This part is the glowing centrepiece of a small toy drone. Lamps 7 mm below its seat light it from inside, and it must also pass 940 nm infrared to a receiver within.

Take the body's flat top as zero height.
- Seat: a spigot of 7.2 mm radius, 1 mm high, present only within 4 mm of the x axis. The light opening has a radius of 6.2 mm, save for a land under each screw, 5.8 mm wide, that begins 3.4 mm from the x axis and runs outward.
- Fixing points: two 1.4 x 5 pan-head screws (head 2.7 mm across) driven from above, at 6 mm each side on the y axis.
- Inside: the receiver on the axis, 3.8 mm across, up to 8 mm high, and an aerial wire up to 19 mm high.
- Outside: a guard ring of 4.4 mm inner radius surrounds it from 25 to 26.5 mm and must lift off upward.

Total height is limited to 40 mm. The 37 g drone may fall 1 m onto its tip. One per toy, 200,000 a year.

It has to spread light, pass infrared and take a fall on its tip, which points to a tough translucent plastic: milky polycarbonate, injection moulded. The shape narrows all the way up, so a straight-pull mould parted at the foot makes it, fed at the tip.

The foot is 16.8 mm across and the height 30.2 mm. At the guard ring the radius is down to about 4.1 mm, so the ring lifts off freely. The wall at the foot is 1.05 mm, and its 7.35 mm inner radius leaves 0.15 mm round the spigot.

The screws stand inside the cone's outline. Two flutes, open outward and upward, give the heads and the driver a straight way down to a 1 mm floor, which leaves 4 mm of screw for the body. The inner wall follows the flutes. The fall onto the tip is still to be tested.

The part in CadQuery (millimetres):

```python
"""Light cone. The body's flat top, the brief's zero height, is at z = CONE_Z (24.4); the tip points to +z."""

from math import radians, tan
import cadquery as cq

DRAFT = 1
WALL = 1.0
SCREW_CLEAR = 1.7
CONE_Z, CONE_TIP, CONE_SCREW_Y, FLUTE_HALF, FLUTE_BACK = 24.4, 54.6, 6, 2.2, 4.3
CONE = [(8.4, CONE_Z), (8.1, 30.5), (7.2, 36.5), (5.3, 44.7), (4.1, 49.2), (3, 52.4)]
CONE_ROOM = [(7.35, CONE_Z), (7.05, 30.4), (6.15, 36.3), (4.25, 44.4), (3.05, 48.9), (2, 52)]


def lean(height, angle=DRAFT):
    return height * tan(radians(angle))


def outline(half, back, radius, side=1):
    """A rounded flute plan, open to the outside of the cone at +y (side 1) or -y (side -1)."""
    points = [(-half, 14), (-half, back), (half, back), (half, 14)]
    wire = cq.Wire.makePolygon([cq.Vector(side * x, side * y, 0) for x, y in points], close=True)
    return wire.fillet2D(radius, wire.Vertices())


def bullet(profile, tip):
    return (
        cq.Workplane("XZ")
        .moveTo(*profile[0])
        .spline(profile[1:], includeCurrent=True)
        .tangentArcPoint((0.5, tip - 0.05), relative=False)
        .lineTo(0, tip)
        .lineTo(0, CONE_Z)
        .close()
        .revolve(360, (0, 0, 0), (0, 1, 0))
    )


def cone_skin():
    """The cone's outside, with the two flutes in which its screws stand."""
    flute = (
        cq.Workplane("XY")
        .add(outline(FLUTE_HALF + lean(27), FLUTE_BACK - lean(27), 1.2))
        .toPending()
        .extrude(27, taper=DRAFT)
        .mirror("XY")
        .translate((0, 0, CONE_Z + WALL + 27))
    )
    screws = (
        cq.Workplane("XY", origin=(0, 0, CONE_Z))
        .pushPoints([(0, CONE_SCREW_Y), (0, -CONE_SCREW_Y)])
        .circle(SCREW_CLEAR / 2)
        .extrude(27 - CONE_Z)
    )
    return (
        bullet(CONE, CONE_TIP)
        .cut(flute)
        .cut(flute.rotate((0, 0, 0), (0, 0, 1), 180))
        .cut(screws)
    )


def cone_room():
    room = bullet(CONE_ROOM, CONE_TIP - 1.1)
    height = CONE_TIP - (CONE_Z - 1)
    for side in (1, -1):
        low = outline(FLUTE_HALF + 1.1, FLUTE_BACK - 1.05, 2.1, side)
        high = low.offset2D(lean(height), "intersection")[0].translate(cq.Vector(0, 0, height))
        flute = cq.Solid.makeLoft([low, high])
        room = room.cut(cq.Workplane(obj=flute).translate((0, 0, CONE_Z - 1)))
    return room


def make_cone():
    return cone_skin().cut(cone_room())


result = make_cone()
```
